Carries a prosthetic thumb and its actuator, and swings them across the palm. Datum: thumb knuckle; x along its axis, y to the thumb's back, z to its tip. Points are (x, y, z).
- Swing pivots, 75° of travel: upper (-12.7, -21, -23), M3 in a sleeve 4.46 × 4 mm; lower (0.6, 30.5, -38.9), M3 in a sleeve 4.46 × 7 mm, on a fixed lug 4 mm thick.
- Swing actuator's rod eye: (-11.5, 31.6, -45.6), pin parallel to the swing axis.
- Knuckle pin: spigot 5.06 × 6.5 mm, flange at x 1.5. The thumb turns 0 to 50° and must stop at both ends.
- Thumb actuator: rear eye (0, 10, -52.3), case 15 × 21.5 mm (y -7.5 to 14 with the thumb at 0°), rod eye (0, 10, -10).
- Link foot: y -10, z -7, x -4 to 1.3, M3 thread facing -x, for a screw in a sleeve 4.46 × 4 mm.
- Both actuators push 50 N on 3 mm pins. A 10 N side push on the thumb can put 94 N on the swing rod.
- Splashed; 50 a year.

Two actuators meet here, and the thumb's pins stand about 14° off square to the swing axis. One printed piece holds them in true relation; an assembly would add joints in every load path. PA12 by nylon powder printing suits 50 a year, with all pivot seats reamed afterwards.

A spine 9 mm wide and 6.2 mm deep runs along the thumb's actuator and ends in a hook for its rear eye. The thrust would open that hook, so a stay beside the actuator ties the eye back to the yoke and closes the frame.

A fin and a 3.6 mm cap reach the upper swing pivot, and a bar reaches the lower one. There a fork with a 5 mm slot leaves 0.5 mm of float on each side of the lug, and the swing lever stands beside it.

The thumb's stops are a heel behind the knuckle arm at 0° and a small pad on the arm at 50°, so the actuator is not the end stop.

The part in CadQuery (millimetres):

```python
"""Thumb cradle. The thumb's base: a spine along its actuator, a hook for the actuator's rear eye and an arm for the knuckle, hung on the swing axis by a fin above and a fork below."""

import math
import cadquery as cq

GAP, PLAY = 0.3, 0.2  # between printed faces that pass each other; between an eye and each prong of its fork
LEAD_IN, BORE_EDGE, FLARE = 0.3, 0.15, 0.5  # chamfer on each pin's nose and hole's mouth; on a running bore; on a fork's prongs
EYE_R = 3.7
SHORT_LUG = 3
INSERT_D = 4
BORE_D = 4.5  # an eye that runs on a sleeve: reamed after printing, so never smaller than this
SHORT, LONG, PROUD = 4, 7, 0.2  # lengths of the sleeves; a sleeve stands proud, so that the screw squeezes only metal
EYE_SLOT = 4
EYE_BORE = 3
SHOULDER_L = 8
SMALL_INSERT_D = 3
ARM_X = (1.5, 8)
ARM_R = 5
SEAT_D = 5
X, Y, Z = (1, 0, 0), (0, 1, 0), (0, 0, 1)


def shift(x, y, z):
    return cq.Location(cq.Vector(x, y, z))


def turned(axis, angle):
    return cq.Location(cq.Vector(0, 0, 0), cq.Vector(*axis), angle)


def fork(middle, slot, side, pin=LONG):
    """From where to where along x the parts of a forked pivot lie. A long sleeve or a shoulder screw goes in from that side, through prong and eye, and seats on the insert in the lug."""
    seat = middle - side * slot / 2
    span = lambda a, b: tuple(sorted((seat + side * a, seat + side * b)))
    return dict(lug=span(-SHORT_LUG, 0), slot=span(0, slot), prong=span(slot, pin - PROUD), whole=span(-SHORT_LUG, pin - PROUD))


EYE_FORK = fork(0, EYE_SLOT, 1, pin=SHOULDER_L)
SWING_FORK = fork(0, 5, 1)  # the upper pivot holds the thumb along the swing axis, and this one floats
ACT_WIDTH = 15
ACT_EYE_GAP = 4
TAB_R = 3
ACT_LEAD = (-5.8, -7, ACT_EYE_GAP)  # where the lead leaves the rear face
THUMB_RANGE = (0, 50)
KNUCKLE = (0, 0)
THUMB = dict(rod=(10, -10), rear=(10, -52.3), foot=(-10, -7), link_eye=(-4, 1.3))
STOP_Y, STOP_Z = (-7, -3.5), 5.6  # the ear of the thumb's side wall lands on a pad on the knuckle's arm at the end of the range
HEEL_Z = (-10, -6)  # open, both prongs of a digit's lever lie on a heel of its base, so that a push on the hand passes the actuator by
THUMB_HOOK_T = 5
HOOK_BLEND = 1.2
HOOK_X = -3.8
THUMB_AT, THUMB_HEADING, THUMB_ROLL = (44.5, -58, 208.5), 45, 32
SWING_AT, SWING_TILT, SWING_SPAN = (28, -42, 233), 24, 55.5  # top of the swing axis, its lean, and down to the lower pivot
SWING_ROD = (13.6, 3)
SPINE_W, SPINE_Y, SPINE_BEND = 9, (-14.2, -8), 8.5
THUMB_ARM = (((-10.8, -19), 3), ((-8.8, -9.6), 4.6))
THUMB_RIB = (((-11, -17), 2.8), ((-8.6, -12.4), 3.6), ((-2.6, -8), 3.4))
FOOT_LUG_X = (THUMB["link_eye"][0] - SHORT + PROUD, THUMB["link_eye"][0] - PLAY)
STAY = [(-55.4, -11, -6, 6.4, 13.6, 4), (-47, -11.4, -6, 2.6, 13.6, 4), (-38, -12, -6, -2, 13.6, 4), (-28, -13.3, -6, -2.6, 13.6, 4), (-21, -13.1, -6, -5.6, 9, 4), (-16, -11.6, -5, -12, 1, 4), (-12.5, -10, -5, -12.6, -5, 3.5)]
YOKE = [(-34, -3, 3, -13.5, -8.5, 2.5), (-24, -6, 5.8, -14.5, -8.1, 3), (-17, -9, 8.2, -14.6, -8.1, 3.5), (-11.5, -8.4, 8.4, -13.6, -8.3, 4)]
FIN_TURN = -42
FIN = [(-15.5, -12, 8, -11.5, -8, 3), (-11, -8, 12, -12, -6.5, 3), (-6, -4.6, 11.6, -10.2, -5, 3.2), (-1, -2, 10.6, -8.2, -3.8, 3.4)]
CAP, CAP_T = [(-4, 4), (-4, -3), (-1.5, -8.6), (11, -8.6), (11, 1), (3, 4)], SHORT - PROUD - PLAY
BAR = [(-58, 8.4, 12.6, -0.6, 6, 4), (-50, 8.4, 14.2, -2.6, 6.8, 3.5), (-40, 7.4, 14.2, -3.8, 6.4, 3.5), (-30, 6.2, 13.6, -5, 4.6, 3.5), (-15, 5.4, 11.2, -7.6, -0.8, 3.5), (-2, 3.6, 8.2, -8.5, -3.6, 3.5)]
THUMB_FRAME = shift(*THUMB_AT) * turned(Z, -THUMB_HEADING) * turned(Y, 90) * turned(Z, THUMB_ROLL - 90)
SWING_FRAME = shift(*SWING_AT) * turned(X, SWING_TILT)
SUPPORT_FRAME = SWING_FRAME * shift(0, 0, -SWING_SPAN) * turned(Y, 90)


def flowing(rows, count):
    """Rows at even steps, on smooth curves through the given ones that never overshoot them."""
    steps = [math.hypot(b[0] - a[0], max(abs(v - u) for u, v in zip(a[1:5], b[1:5]))) for a, b in zip(rows, rows[1:])]
    rates = [[(v - u) / h for u, v in zip(a, b)] for a, b, h in zip(rows, rows[1:], steps)]
    slopes = [rates[0], *([2 * p * q / (p + q) if p * q > 0 else 0 for p, q in zip(a, b)] for a, b in zip(rates, rates[1:])), rates[-1]]
    out = []
    for i in range(count):
        s, k = i * sum(steps) / (count - 1), 0
        while k < len(steps) - 1 and s > steps[k]:
            s, k = s - steps[k], k + 1
        t, h = s / steps[k], steps[k]
        out.append([(1 + 2 * t) * (1 - t) ** 2 * a + t * (1 - t) ** 2 * h * p + t * t * (3 - 2 * t) * b + t * t * (t - 1) * h * q for a, b, p, q in zip(rows[k], rows[k + 1], slopes[k], slopes[k + 1])])
    return out


def round_points(row, count):
    """Points round the section of one row, from the middle of its back."""
    z, x0, x1, y0, y1, n = row
    points = []
    for k in range(count):
        turn = (90 + 360 * k / count) % 360
        c, s = math.cos(math.radians(turn)), math.sin(math.radians(turn))
        r = (abs(c) ** n + abs(s) ** n) ** (-1 / n)
        points.append(cq.Vector((x0 + x1) / 2 + (x1 - x0) / 2 * r * c, (y0 + y1) / 2 + (y1 - y0) / 2 * r * s, z))
    return points


def closed(points):
    return cq.Wire.assembleEdges([cq.Edge.makeSpline(points, periodic=True, parameters=list(range(len(points) + 1)))])


def sculpted(rows, count, points=20):
    """A smooth solid along z through its rows."""
    return cq.Solid.makeLoft([closed(round_points(row, points)) for row in flowing(rows, count)])


def rounded(corners):
    """A polygon through corners (u, v, radius)."""
    sketch = cq.Sketch().polygon([corner[:2] for corner in (*corners, corners[0])])
    for u, v, radius in corners:
        if radius:
            sketch = sketch.reset().vertices(cq.selectors.NearestToPointSelector((u, v, 0))).fillet(radius)
    return sketch.reset()


def outline(points, radius=0, corners=None):
    """A polygon with rounded corners (all, or those at the points given)."""
    return rounded([(*p, radius if corners is None or p in corners else 0) for p in points])


def strut(*discs):
    """Discs (centre, radius), each joined to the next by their tangents."""
    sketch = cq.Sketch()
    for (a, ra), (b, rb) in zip(discs, discs[1:]):
        way, spread = math.atan2(b[1] - a[1], b[0] - a[0]), math.acos((ra - rb) / math.dist(a, b))
        rim = lambda c, r, turn: (c[0] + r * math.cos(way + turn), c[1] + r * math.sin(way + turn))
        wire = (
            cq.Workplane("XY")
            .moveTo(*rim(a, ra, spread))
            .threePointArc(rim(a, ra, math.pi), rim(a, ra, -spread))
            .lineTo(*rim(b, rb, -spread))
            .threePointArc(rim(b, rb, 0), rim(b, rb, spread))
            .close()
            .val()
        )
        sketch = sketch.face(wire)
    return sketch.clean()


def plate(sketch, x0, x1, edge=0, at=cq.Location(), plane="YZ"):
    """A side view drawn out from x0 to x1, with its two rims rounded."""
    body = cq.Workplane(plane).workplane(offset=x0).placeSketch(sketch).extrude(x1 - x0)
    if edge:
        body = body.faces(cq.selectors.ParallelDirSelector(body.plane.zDir)).edges().fillet(edge)
    return body.val().moved(at)


def disc(centre, r):
    return cq.Sketch().push([centre]).circle(r).reset()


def block(x, y, z, radius=0):
    """A box between two values of x, y and z, its upright edges rounded."""
    return plate(outline([(x[0], y[0]), (x[1], y[0]), (x[1], y[1]), (x[0], y[1])], radius), *z, plane="XY")


def across(pin, x, way=1):
    """The place on a pin's axis at x, its z pointing along way * x."""
    return shift(x, *pin) * turned(Y, 90 * way)


def hole(place, d, depth):
    """A hole from a place along its z, with a lead-in at each mouth."""
    r, edge = d / 2, BORE_EDGE if d in (BORE_D, SEAT_D, EYE_BORE) else LEAD_IN
    profile = [(0, 0), (r + edge, 0), (r, edge), (r, depth - edge), (r + edge, depth), (0, depth)]
    return cq.Workplane("XZ").polyline(profile).close().revolve(360, (0, 0, 0), (0, 1, 0)).val().moved(place)


def bore(pin, d, x0, x1):
    return hole(across(pin, x0), d, x1 - x0)


def flare(pin, slot, turn, r=EYE_R):
    """The lead-in of a fork, whose mouth faces turn degrees from z toward -y."""
    x0, x1 = slot
    funnel = [(x0 + FLARE / 2, r - 3 * FLARE), (x1 - FLARE / 2, r - 3 * FLARE), (x1 + 1.5 * FLARE, r + FLARE), (x0 - 1.5 * FLARE, r + FLARE)]
    return plate(outline(funnel), -r, r, at=shift(0, *pin) * turned(X, turn), plane="XZ")


def fork_holes(pin, f, turn, r=EYE_R):
    return [bore(pin, INSERT_D, *f["lug"]), bore(pin, BORE_D, *f["prong"]), flare(pin, f["slot"], turn, r)]


def shaft(place, d, z0, z1):
    return plate(disc((0, 0), d / 2), z0, z1, at=place, plane="XY")


def eye_fork_holes(pin, turn):
    return [bore(pin, SMALL_INSERT_D, *EYE_FORK["lug"]), bore(pin, EYE_BORE, *EYE_FORK["prong"]), flare(pin, EYE_FORK["slot"], turn)]


def heel(d, root):
    """Reaches back from the knuckle's arm to the face of the lever."""
    (z0, z1), face = HEEL_Z, d["rod"][0] - EYE_R
    return plate(outline([(root, z0), (face, z0), (face, z1), (root, z1)], 0.5), *EYE_FORK["whole"])


def hook_top(pin):
    return pin[1] + ACT_EYE_GAP - 2 * GAP


def hook(part, pin, root, deep):
    """The foot of a spine: it reaches round the actuator's rear and holds its eye."""
    (y, z), top, half = pin, hook_top(pin), EYE_SLOT / 2
    side = outline([(root, top), (y - 5, top), (y, z + EYE_R - 0.2), (y, z - EYE_R + 0.2), (root + 6, top - deep), (root, top - deep)])
    foot = cq.Workplane(obj=plate(side, *EYE_FORK["whole"])).union(plate(disc(pin, EYE_R), *EYE_FORK["whole"]))
    part = (
        part.union(foot)
        .cut(block((HOOK_X - 3, HOOK_X), (y + ACT_LEAD[1] - 2.5, y + ACT_LEAD[1] + 2.2), (top - deep - 1, top + 1), 0.8))  # passes the lead
        .cut(plate(outline([(y - TAB_R - 1, z - 8), (y + 8, z - 8), (y + 8, z + 8), (y - TAB_R - 1, z + 8)]), -half, half))
    )
    for tool in eye_fork_holes(pin, -90):
        part = part.cut(tool)
    return part


def hook_blend(pin, back, x0, x1):
    """Rounds the corner between a spine's back and its hook."""
    top = hook_top(pin)
    corner = [(back - 1, top - 1), (back + 3, top - 1), (back + 3, top), (back, top), (back, top + 3), (back - 1, top + 3)]
    return plate(outline(corner, HOOK_BLEND, corner[3:4]), x0, x1)


def actuator_room(spine_back, rod, length):
    """What the front of an actuator needs as it rocks: its case, with a round corner where the arm begins, and its nose."""
    z, half = rod[1] - ACT_EYE_GAP + 0.5, ACT_WIDTH / 2 + 2 * GAP
    case = rounded([(18, z - length, 0), (18, z + 1.6, 0), (spine_back + 4.5, z + 1.6, 0), (spine_back, z, 1.5), (spine_back, z - length, 0)])
    nose = rounded([(18, z, 0), (18, z + 3.2, 0), (spine_back + 5.6, z + 3.2, 1), (spine_back + 4.6, z, 0)])
    return [plate(case, -half, half), plate(nose, 2.5 - half, half - 3)]


d, f, (y0, y1), half = THUMB, SWING_FORK, SPINE_Y, EYE_SLOT / 2
swing, lower = THUMB_FRAME.inverse * SWING_FRAME, THUMB_FRAME.inverse * SUPPORT_FRAME
top, middle, wall = hook_top(d["rear"]), (y0 + y1) / 2, -STAY[0][1]

side = [(y0, -14), (y0, top - THUMB_HOOK_T), (0, top - THUMB_HOOK_T), (0, top), (y1, top), (y1, -14)]
part = (
    cq.Workplane(obj=plate(outline(side, SPINE_BEND, side[1:2]), -SPINE_W / 2, SPINE_W / 2))
    .edges()
    .filter(lambda e: abs(e.Center().x) > 1 and (e.geomType() == "CIRCLE" or e.Center().y < y0 + 0.01 or e.Center().z < top - THUMB_HOOK_T + 0.01))
    .fillet(2.5)
    .union(sculpted(YOKE, 8))
)

# arm for the knuckle with the stop's pad, lug for the link
pad = outline([(STOP_Y[0] - 1.5, STOP_Z - 2), (STOP_Y[0], STOP_Z), (STOP_Y[1], STOP_Z), (STOP_Y[1] + 1.5, STOP_Z - 2)])
part = (
    part.union(plate(strut(*THUMB_ARM, (KNUCKLE, ARM_R)), *ARM_X, 0.8))
    .union(heel(d, -4))
    .union(plate(pad, ARM_X[0] + 0.5, ARM_X[1] - 0.5, at=turned(X, THUMB_RANGE[1])))
    .union(plate(strut(*THUMB_RIB), FOOT_LUG_X[0] + 0.8, ARM_X[0] + 1))
    .union(plate(strut(((middle, -15), 2.7), (d["foot"], EYE_R)), *FOOT_LUG_X, 0.6))
)

# fin, cap, bar and stay
part = (
    part.union(sculpted(FIN, 8).moved(swing * turned(Z, FIN_TURN)))
    .union(sculpted(BAR, 12, 16).moved(swing))
    .union(plate(outline(CAP, 3.5), -CAP_T, 0, 0.8, swing * turned(Z, FIN_TURN), "XY"))
    .union(sculpted(STAY, 12))
)
for room in actuator_room(y1, d["rod"], d["rod"][1] - ACT_EYE_GAP + 0.5 - top):
    part = part.cut(room)
part = (
    part.cut(block((-ACT_WIDTH / 2 - 2 * GAP, 0.5 - SPINE_W / 2), (y1, d["rear"][0] - EYE_R - 1), (top - 8, top + 1)))  # the way out for the lead
    .union(plate(strut((d["rear"], EYE_R - 0.3), ((d["rear"][0] - 1.2, d["rear"][1]), EYE_R - 0.5)), 1 - wall, -half - 1))
    .union(hook_blend(d["rear"], y1, 0.5 - SPINE_W / 2, SPINE_W / 2))
)
part = hook(part, d["rear"], -4, THUMB_HOOK_T)
part = part.cut(shaft(across(d["rear"], EYE_FORK["lug"][0], -1), SMALL_INSERT_D + 0.6, 0, wall))  # passes the insert

# lower fork, with the swing lever
lever = strut((KNUCKLE, EYE_R + 0.2), ((2.2, 10), 3), (SWING_ROD, EYE_R))
part = (
    part.union(plate(lever, *f["whole"], at=lower))
    .union(plate(disc(SWING_ROD, EYE_R), *EYE_FORK["prong"], at=lower))
    .cut(plate(outline([(-6, -6), (-6, 7.5), (6.5, 7.5), (6.5, -6)]), *f["slot"], at=lower))
    .cut(plate(outline([(6, -6), (6, 7.5), (9, 7.5), (9, 16), (20, 16), (20, -6)]), -half, half, at=lower))
    .cut(plate(disc(d["foot"], EYE_R + 2 * GAP), FOOT_LUG_X[1], ARM_X[0]))
    .cut(bore(d["foot"], BORE_D, *FOOT_LUG_X))
    .cut(bore(KNUCKLE, SEAT_D, *ARM_X))
    .cut(hole(swing * turned(X, 180), BORE_D, CAP_T))
)
for one in (*fork_holes(KNUCKLE, f, 150, EYE_R + 0.2), *eye_fork_holes(SWING_ROD, -110), shaft(across(SWING_ROD, EYE_FORK["lug"][0], -1), SMALL_INSERT_D + 1, 0, 1)):
    part = part.cut(one.moved(lower))

result = part
```
